A cable conduit lands on top of a robot's elbow, and this part holds its swivel there, while also supporting the hood's roof and the cover behind. From the elbow axis at the arm's rim (z = 0, x forward), it stands on two M6 threads at (-58.6, ±16.8), and its top at z = 252.5 carries the swivel (37.4 mm spigot on the axis, M5 screws at x = ±28) and the roof (M5 screws at (50, ±22)), whose slot, 58 mm wide and ending at x = 38, it must close from below; the rear cover is fixed at x = -85, y = ±18, z = 45 and 200. A 60 mm square motor stands on the axis up to z = 80, cables hang in front at x = -22, the conduit tugs at every swing, and 500 are needed a year.

The conduit pulls at the top of a support more than 250 mm high, so stiffness matters more than weight. Steel is about three times as stiff as aluminium at the same thickness, so this is 3 mm S235, cut by laser, bent twice and powder coated.

The foot points backward onto the rim, the upright stands at x = -45 to -42, behind motor and cables, and the top reaches forward to x = 60. At 68 mm wide, it overlaps the 58 mm roof slot by 5 mm a side and by 22 mm at the front, and so closes it.

A 38 mm hole takes the swivel's spigot. Screws enter from outside, where no spanner reaches the back, so four M5 clinch nuts hold swivel and roof. Four M4 clinch nuts in the upright take 40 mm standoffs, which reach from x = -45 to the rear cover at x = -85. Two more holes hold cable clips.

CAD program (FreeCAD, mm):

```python
"""Conduit bracket. It carries the conduit, the clips, the rear cover and the hood's roof"""

import FreeCAD as App
import Part
from FreeCAD import Vector
from math import cos, radians, sin

UP = Vector(0, 0, 1)
FORWARD = Vector(1, 0, 0)


def polar(r, angle):
    return r * cos(radians(angle)), r * sin(radians(angle))


def both(points):
    """Each point and its mirror image across the first axis."""
    return [(u, side * v) for u, v in points for side in (1, -1)]


CLEAR = {3: 3.4, 4: 4.5, 5: 5.5, 6: 6.6, 8: 9, 10: 11, 12: 13.5}
REAR_R = 72
REAR_BOSS_R = 61
BRACKET_HOLES = both([polar(REAR_BOSS_R, 164)])
HOOD_H = 256
HOOD_WALL = 3.5
SWIVEL_BORE = 38
SWIVEL_HOLES = [(-28, 0), (28, 0)]
ROOF_SCREWS = both([(50, 22)])
STANDOFF_HOLES = [(y, z) for z in (45, 200) for y in (-18, 18)]  # four standoffs reach from the bracket to the rear cover: y, z
STANDOFF_M = 4  # both threads, major diameter
BRACKET = dict(t=3, radius=3, width=68, back=-45, foot_r=67.5, front=60, height=HOOD_H - HOOD_WALL)
CLINCH_HOLE = {4: 5.4, 5: 6.4}
WIRE_CLIP = dict(d=4, t=1.2, width=10, reach=10, screw=4, hole=(-20, 60))  # on the bracket's upright, for the earth wire: y, z
CABLE_CLIP = dict(d=22, t=1.4, width=12, reach=19, screw=5, hole=(24, -20))  # under the bracket's top, tight on the motor cables: x, y


def slot(x0, x1, r, height):
    """Two circles on the x axis with their common tangents, extruded upwards."""
    wire = Part.Wire([
        Part.makeLine(Vector(x0, -r, 0), Vector(x1, -r, 0)),
        Part.Arc(Vector(x1, -r, 0), Vector(x1 + r, 0, 0), Vector(x1, r, 0)).toShape(),
        Part.makeLine(Vector(x1, r, 0), Vector(x0, r, 0)),
        Part.Arc(Vector(x0, r, 0), Vector(x0 - r, 0, 0), Vector(x0, -r, 0)).toShape(),
    ])
    return Part.Face(wire).extrude(Vector(0, 0, height))


def fillet_corners(shape, radius, corners):
    """Round the edges that run along y through these corners: x, z."""
    middles = [Vector(x, 0, z) for x, z in corners]
    edges = [e for e in shape.Edges if any((e.CenterOfMass - m).Length < 0.01 for m in middles)]
    return shape.makeFillet(radius, edges)


def drill(shape, d, depth, places, direction=UP):
    return shape.cut([Part.makeCylinder(d / 2, depth, Vector(*place), direction) for place in places])


t, radius, width = BRACKET["t"], BRACKET["radius"], BRACKET["width"]
back, front, height = BRACKET["back"], BRACKET["front"], BRACKET["height"]
top = height - t

side = [(-REAR_R, 0), (back + t, 0), (back + t, top), (front, top), (front, height), (back, height), (back, t), (-REAR_R, t)]
profile = Part.makePolygon([Vector(x, -width / 2, z) for x, z in side + side[:1]])
bracket = Part.Face(profile).extrude(Vector(0, width, 0))
bracket = fillet_corners(bracket, radius + t, [(back + t, 0), (back, height)])
bracket = fillet_corners(bracket, radius, [(back, t), (back + t, top)])
bracket = bracket.common(slot(0, front, BRACKET["foot_r"], height))  # the foot stays inside the rear cover's rim

bracket = drill(bracket, CLEAR[6], t, [(x, y, 0) for x, y in BRACKET_HOLES])
bracket = drill(bracket, SWIVEL_BORE, t, [(0, 0, top)])
bracket = drill(bracket, CLINCH_HOLE[5], t, [(x, y, top) for x, y in SWIVEL_HOLES + ROOF_SCREWS])
bracket = drill(bracket, CABLE_CLIP["screw"], t, [(*CABLE_CLIP["hole"], top)])  # for a clinch stud, whose head lies flush under the swivel's flange
bracket = drill(bracket, CLEAR[WIRE_CLIP["screw"]], t, [(back, *WIRE_CLIP["hole"])], FORWARD)
bracket = drill(bracket, CLINCH_HOLE[STANDOFF_M], t, [(back, y, z) for y, z in STANDOFF_HOLES], FORWARD)

result = bracket.removeSplitter()
Part.show(result)
```
